Staff use a touch screen on the back of a delivery robot's head. This part frames the screen and closes the plastic housing behind it. Origin: centre of the housing's open rim.

- The rim is flat, 208 mm wide and 130 mm high, with walls of 2.5 mm. It leans 30° from upright, and the housing's nearly level top should run on into this part.
- The screen's cover glass is 195 x 115 x 1.1 mm with R6 corners. The module behind it is 165 x 100 x 5 mm. Both are centred 1 mm below the origin.
- A metal bracket lies 6 mm inside the rim's plane and is fastened with M3 screws from within, on a pattern of 187 x 76 mm round the screen's centre.
- Fingers press the glass all day, and it is wiped with cleaning agents.
- The screen must come out with this part.
- 1,000 a year.

Frame, glass seat, screw posts and locating lips in one piece call for moulding. I use white ABS, and every feature draws straight out along the screen's axis, so the tool needs no slides. The walls of the window and the glass seat have 1° of draft, since straight ones would drag on the tool as the frame shrinks onto the window's core. This opens them by no more than 0.05 mm a side, the seat toward the front and the window toward the back.

The frame is 207.4 x 130.2 mm and 4 mm thick. Its upper edge is slanted to carry on the line of the housing's top, and the outer edge is rounded by 2 mm.

The glass must lie flush with the front, so that wiping catches no edge. The seat is 1.3 mm deep, for the glass and an adhesive tape of 0.2 mm: in a seat of 1.1 mm, which is the glass alone, the glass would stand 0.2 mm proud. The seat leaves 0.3 mm round the glass. The window for the module is 166 x 101 mm, which leaves a ledge of 7 to 15 mm to stick the glass to.

Four posts, 7.5 mm across and 6 mm high, reach the bracket and take M3 heat-set inserts, so no screw shows. Two lips, 60 mm long, guide the frame between the housing's side walls.

The part in CadQuery (millimetres):

```python
"""Screen bezel."""

import math
import cadquery as cq

INSERT_D = 4
INSERT_TAPER = 0.03
SIDES = (-1, 1)
HEAD_W = 208
HEAD_H = 112
HEAD_REAR = 104
SCREEN_LEAN = 30
HEAD_WALL = 2.5
HEAD_DRAFT = 0.6
BEZEL_T, GLASS, GLASS_R, GLASS_T, GLASS_V = 4, (195, 115), 6, 1.1, -1
TAPE_T, BEZEL_DRAFT = 0.2, 1  # adhesive tape under the glass; draft of the glass seat and the window
LCD, BEZEL_BOSSES, BOSS_D, BOSS_H = (165, 100, 5), (187, 76), 7.5, 6  # 7 inch module
HEAD_SPLIT = HEAD_REAR - BEZEL_T / math.cos(math.radians(SCREEN_LEAN))
HEAD_SLOPE = math.tan(math.radians(2 * HEAD_DRAFT))
BEZEL_H = (HEAD_H + HEAD_SPLIT * HEAD_SLOPE) / (math.cos(math.radians(SCREEN_LEAN)) + math.sin(math.radians(SCREEN_LEAN)) * HEAD_SLOPE)


def tan(a):
    return math.tan(math.radians(a))


def grid(pitch_x, pitch_y, x=0, y=0):
    """The four corners of a hole pattern."""
    return [(x + i * pitch_x / 2, y + j * pitch_y / 2) for i in SIDES for j in SIDES]


def rounded(width, height, radius, y, z):
    """A rounded rectangle, centred at y and lying at height z."""
    return cq.Sketch().rect(width, height).vertices().fillet(radius).moved(cq.Location(cq.Vector(0, y, z)))


BEZEL_W = HEAD_W - 0.6
BEZEL_FIX = grid(*BEZEL_BOSSES, 0, GLASS_V)

lean = BEZEL_T * tan(SCREEN_LEAN)  # its upper edge runs on from the housing's top
bezel = (
    cq.Workplane("XY")
    .placeSketch(
        rounded(BEZEL_W, BEZEL_H, 3, 0, 0),
        rounded(BEZEL_W - 0.4, BEZEL_H - lean - 0.4, 3, -lean / 2, BEZEL_T),
    )
    .loft(ruled=True)
    .faces(">Z")
    .edges()
    .fillet(2)
)

# window for the module, widest at the back, where its core draws out
window = (
    cq.Workplane("XY")
    .center(0, GLASS_V)
    .rect(LCD[0] + 1.1, LCD[1] + 1.1)
    .extrude(2 * BEZEL_T, taper=BEZEL_DRAFT)
)

# seat of the cover glass and its tape, widest at the front
seat_depth = GLASS_T + TAPE_T
play = 0.6 + 2 * seat_depth * tan(BEZEL_DRAFT)
seat = (
    cq.Workplane("XY")
    .placeSketch(
        rounded(GLASS[0] + 0.6, GLASS[1] + 0.6, GLASS_R + 0.3, GLASS_V, BEZEL_T - seat_depth),
        rounded(GLASS[0] + play, GLASS[1] + play, GLASS_R + 0.3, GLASS_V, BEZEL_T),
    )
    .loft(ruled=True)
)
bezel = bezel.cut(window).cut(seat)

boss_end = cq.Vector(0, 0, -BOSS_H)
boss = cq.Solid.makeCone(BOSS_D / 2 - 0.1, BOSS_D / 2, BOSS_H, boss_end)
bore = cq.Solid.makeCone(INSERT_D / 2 + INSERT_TAPER, INSERT_D / 2 - INSERT_TAPER, BOSS_H, boss_end)
fixings = cq.Workplane("XY").pushPoints(BEZEL_FIX)
bezel = bezel.union(fixings.eachpoint(lambda loc: boss.moved(loc)))
bezel = bezel.cut(fixings.eachpoint(lambda loc: bore.moved(loc)))

# lips that locate it in the housing
lips = (
    cq.Workplane("XY")
    .rarray(HEAD_W - 2 * HEAD_WALL - 3.4, 1, 2, 1)
    .rect(1.6, 60)
    .extrude(-3, taper=2)
)

result = bezel.union(lips)
```
